Design the gas-tight body of a 9.3 kW infrared burner that hangs under a firebox floor. Measured from the floor's underside and the burner's centre, four M5 bolts point down at ±84 mm across and ±195 mm lengthwise. The floor's opening is 134 x 424 mm. A ceramic tile, 147 x 437 x 13 mm with the soft fibre gasket round its edge, lies in the body with its face against the floor. It rests on a ledge of 1.5 mm sheet, a separate part that is welded into the body. A mixing tube of 42 mm outside diameter enters through the front end, its axis 49 mm down, and reaches 257 mm in. There are 110 mm of room below the floor. The tile's face glows at 900 °C. Two per griddle make 2,400 a year.

The tile gives the plan: 150 x 440 mm outside, in 1.5 mm sheet, leaves exactly its 147 x 437 mm inside. I choose 304 for the heat, laser cut and folded on a press brake, since a drawn pan would need a die.

The depth of 80 mm follows from the tube. Its lower side is 70 mm down, and 8.5 mm remain to the body's floor, so the mixture can spread all round it. The front end has a 42.2 mm hole, which centres the tube for welding.

The long sides carry flanges 18 mm wide that lie against the firebox floor. Their four holes are 7 mm, so the body can shift on its M5 bolts as it heats. The ends fold up as separate walls and meet the sides at open corners, which are welded gas-tight; a leak there would burn outside the tile.

CAD program (OpenSCAD, mm):

```openscad
// Main body.

$fn = 96;

T = 1.5;
GAP = 0.5;
WELD_GAP = 0.2;
STUD_HOLE = 7;
BURNER_FLANGE = 18;

width = 150;
length = 440;
h = 80;
d = 42;
drop = 49;

half = width / 2;
reach = length / 2;
eps = 0.01;

// Points of a quarter arc about c, from angle a to angle b.
function arc(c, r, a, b) = let (n = $fn / 4)
    [for (i = [0:n]) c + r * [cos(a + (b - a) * i / n), sin(a + (b - a) * i / n)]];

module mirrored() {
    children();
    mirror([1, 0]) children();
}

// A pan with two flanges that run along one axis.
module side() {
    rotate([90, 0, 0])
        linear_extrude(2 * (reach - 2 * T), center = true)
            mirrored()
                polygon(concat(
                    [[0, -h]],
                    arc([half - 2 * T, 2 * T - h], 2 * T, -90, 0),
                    arc([half + T, -2 * T], T, 180, 90),
                    [[half + BURNER_FLANGE, -T], [half + BURNER_FLANGE, 0]],
                    arc([half + T, -2 * T], 2 * T, 90, 180),
                    arc([half - 2 * T, 2 * T - h], T, 0, -90),
                    [[0, T - h]]
                ));
}

module end() {
    rotate([90, 0, 90])
        linear_extrude(2 * (half - 2 * T), center = true)
            mirrored()
                polygon(concat(
                    [[0, -h]],
                    arc([reach - 2 * T, 2 * T - h], 2 * T, -90, 0),
                    [[reach, 0], [reach - T, 0]],
                    arc([reach - 2 * T, 2 * T - h], T, 0, -90),
                    [[0, T - h]]
                ));
}

module end_walls() {
    for (y = [-reach, reach - T])
        translate([-half, y, 2 * T - h])
            cube([2 * half, T, h - 2 * T]);
}

// the corners are welded gas-tight, but drawn open
module side_walls() {
    for (x = [-half, half - T])
        translate([x, -(reach - T - GAP), 2 * T - h])
            cube([T, 2 * (reach - T - GAP), h - 4 * T]);
}

module burner_hole() {
    translate([0, -reach - eps, -drop])
        rotate([-90, 0, 0])
            cylinder(d = d + WELD_GAP, h = T + 2 * eps);
}

// A main burner has its flanges at the sides.
module stud_holes() {
    for (x = [-1, 1], y = [-1, 1])
        translate([x * (width + BURNER_FLANGE) / 2, y * (length - 2 * 25) / 2, -T - eps])
            cylinder(d = STUD_HOLE, h = T + 2 * eps);
}

difference() {
    union() {
        side();
        end();
        end_walls();
        side_walls();
    }
    burner_hole();
    stud_holes();
}
```
